This is the lid of an open-topped radio box on a cargo multicopter. The box's rim is 90 x 112 mm, with screw bosses at (±39, ±50) from its centre for 2.9 mm thread-cutting screws with 5.5 mm heads. Under the lid, and above the rim, each customer tapes in a tracker of 45 x 45 x 40 mm, which must keep its radio view of the sky. Rain has to run off. Cables cross overhead, so nothing may rise more than 60 mm above the rim. Production is 50 a year.

Radio has to pass, which rules out metal, and 50 a year rules out a mould. That leaves a print, in PETG for its weather resistance.

A flat 3 mm flange covers the rim. From it a hollow hood tapers from 88 x 90 mm to a roof 56 mm square, 52 mm above the rim, with walls about 2.7 mm thick and a roof of 2 mm. Inside, the roof is 52 mm square and 50 mm up. The tracker hangs there on tape, with 3.5 mm to spare on each side and 10 mm below it.

The hood is 22 mm narrower than the flange in one direction. This leaves a ledge at both ends for the four screws, whose heads clear the hood's foot by about 2 mm. The sloping sides shed water and print without support. Printed on its flange, the hood needs support only under the roof.

The model, in CadQuery:

```python
"""Radio hood."""

import cadquery as cq

M3 = 3.4
SHELL = 2
RADIO_L = 90
RADIO_W = 112
RADIO_BOSS = 6
HOOD_H = 52
RADIO_BOSSES = [(x * (RADIO_L / 2 - RADIO_BOSS), y * (RADIO_W / 2 - RADIO_BOSS)) for x in (-1, 1) for y in (-1, 1)]


def taper(inset, z):
    """Tapered hood body, drawn in by inset, from z up to the top."""
    bottom = (
        cq.Sketch()
        .rect(RADIO_L - 2 - 2 * inset, RADIO_W - 22 - 2 * inset)
        .vertices()
        .fillet(8 - inset)
    )
    top = cq.Sketch().rect(56 - 2 * inset, 56 - 2 * inset).vertices().fillet(8 - inset)
    return (
        cq.Workplane("XY")
        .placeSketch(
            bottom.moved(cq.Location((0, 0, z))),
            top.moved(cq.Location((0, 0, HOOD_H - inset))),
        )
        .loft()
    )


hood = (
    cq.Workplane("XY")
    .box(RADIO_L, RADIO_W, 3, centered=(True, True, False))
    .edges("|Z")
    .fillet(3)
    .faces(">Z")
    .workplane(origin=(0, 0, 3))
    .pushPoints(RADIO_BOSSES)
    .hole(M3)
    .union(taper(0, 3))
    .cut(taper(SHELL, 0))
)

result = hood
```
